A padded belt keeps an exoskeleton's pivots on the wearer's hips. Its left pad needs a backing that spreads the pull. Positions are backward and upward from the hip axis, measured along the backing's surface.

- A metal bracket lies outside it, with four M4 screws at (±8, 15) and (±8, -20). Their spacer bushes are 7 mm wide and as long as the backing is thick. A 4 mm rivet joins them at (21, 35).
- A 10 mm foam pad lies inside it, held by 4 mm rivets at (8, -43) and (160, 30).
- A 38 mm strap is sewn on at (160, 89) and pulls across the small of the back with 120 N.
- Behind the hip the body turns a quarter round, at 66 mm radius inside the foam. In front the belt must curl in by about 55°.
- It should give with the wearer's movement and stand sweat. 800 a year.

The backing must bend with the body, take stitches and carry only a light pull. Polypropylene sheet of 1.5 mm does all three. It is die-cut flat with its holes, then formed warm.

The quarter turn starts 27 mm behind the hip axis. Its inner radius is 76 mm, the body's 66 plus 10 of foam. The front flap is curled 55° at 40.5 mm, about a line that slopes with the flap.

The plate is 290 mm long when flat. It narrows to about 50 mm behind the hip and rises at the back to reach the strap's seam. At the narrow place the tension is 120 N / (50 × 1.5) = 1.6 MPa. The strap pulls about 60 mm above the middle of that place, which adds 120 × 60 / (1.5 × 50² / 6) = 11.5 MPa of bending. Together that is 13 MPa, under half of polypropylene's yield strength of about 30 MPa, so stiffness, not strength, decides the thickness.

The four screw holes are 7.2 mm, so the bushes pass through and the screws clamp metal, not plastic that creeps. The three rivet holes are 4 mm.

The part in CadQuery (millimetres):

```python
"""Left hip plate."""

import math
import cadquery as cq

MOUNT_SCREWS = [(-8, 15), (8, 15), (-8, -20), (8, -20)]
MOUNT_BUSH_D = 7
ARM_RIVET = (21, 35)
HIP_PLATE_T, HIP_PAD_T = 1.5, 10
HIP_PLATE_OUTLINE = [(32, 46, 40), (-30, 48, 40), (-112, 50, 18), (-112, 0, 14), (-66, -28, 60), (-12, -64, 8), (18, -52, 16), (64, 8, 50), (178, 22, 14), (178, 66, 30), (152, 112, 18)]
PLATE_RIVETS = [(8, -43), (160, 30)]
FRONT_ROLL, FRONT_R, FRONT_HEADING, FRONT_CURL = -27, 42, 209, 55  # where the plate's front flap starts to curl, the radius of its outer face there, the way the flap leads, and how far it is curled
REAR_ROLL, REAR_R = 27, 66
RIVET_D = 4


def outline(corners):
    """A closed outline through corners (x, y, radius), each rounded by its radius."""
    points, turns = [cq.Vector(x, y) for x, y, _ in corners], []
    for k, (*_, radius) in enumerate(corners):
        corner = points[k]
        back, ahead = (points[k - 1] - corner).normalized(), (points[(k + 1) % len(points)] - corner).normalized()
        half = back.getAngle(ahead) / 2
        reach = radius / math.tan(half)
        turns.append((corner + back * reach, corner + (back + ahead).normalized() * (radius / math.sin(half) - radius), corner + ahead * reach))
    last = turns[-1][2]
    wire = cq.Workplane("XY").moveTo(last.x, last.y)
    for start, middle, end in turns:
        wire = wire.lineTo(start.x, start.y).threePointArc(middle, end)
    return wire.close()


def allowance(angle, radius, thickness):
    return math.radians(angle) * (radius + 0.5 * thickness)


def folded(flat, thickness, bends, apart=2):
    """A flat sheet on z = 0, bent down along bends (x, heading, angle, radius) that each start on the x axis and lead away from the origin; a bend's sections lie so far apart."""
    sheet, base, solids = flat.val(), flat, []
    beyond = cq.Solid.makeBox(500, 1000, 20, cq.Vector(0, -500, -10))
    ruler = cq.Edge.makeLine(cq.Vector(0, -500, thickness / 2), cq.Vector(0, 500, thickness / 2))

    for x, heading, angle, radius in bends:
        width = allowance(angle, radius, thickness)
        start = cq.Location((x, 0, 0), (0, 0, 1), heading)
        end = start * cq.Location((width, 0, 0))

        def swing(share):
            """Where a section across the flat goes at that share of the way through the bend."""
            return (
                start
                * cq.Location((0, 0, -radius), (0, 1, 0), share * angle)
                * cq.Location((0, 0, radius))
            )

        def across(share):
            line = start * cq.Location((share * width, 0, 0))
            chord = ruler.intersect(sheet.moved(line.inverse))
            hits = [vertex.Y for vertex in chord.Vertices()]
            corners = [(0, min(hits), 0), (0, max(hits), 0), (0, max(hits), thickness), (0, min(hits), thickness)]
            return cq.Wire.makePolygon([cq.Vector(*c) for c in corners], close=True).moved(swing(share))

        steps = max(6, round(angle / 15), round(width / apart))
        solids.append(cq.Solid.makeLoft([across(n / steps) for n in range(steps + 1)]))

        flap = flat.intersect(beyond.moved(end))
        solids += [solid.moved(swing(1) * end.inverse) for solid in flap.solids().vals()]
        base = base.cut(beyond.moved(start))

    return base.union(cq.Workplane("XY").newObject(solids), glue=True, tol=1e-4)


hip_plate_flat = (
    outline(HIP_PLATE_OUTLINE)
    .extrude(HIP_PLATE_T)
    .pushPoints(MOUNT_SCREWS)
    .circle(MOUNT_BUSH_D / 2 + 0.1)
    .cutBlind(HIP_PLATE_T)
    .pushPoints([*PLATE_RIVETS, ARM_RIVET])
    .circle(RIVET_D / 2)
    .cutBlind(HIP_PLATE_T)
    .solids()
)

FRONT_BEND = (FRONT_ROLL, FRONT_HEADING, FRONT_CURL, FRONT_R - HIP_PLATE_T)
# The quarter turn from the hip to the small of the back.
PLATE_CURL = (REAR_ROLL, 0, 90, REAR_R + HIP_PAD_T)

result = folded(hip_plate_flat, HIP_PLATE_T, [FRONT_BEND, PLATE_CURL], apart=1)
```
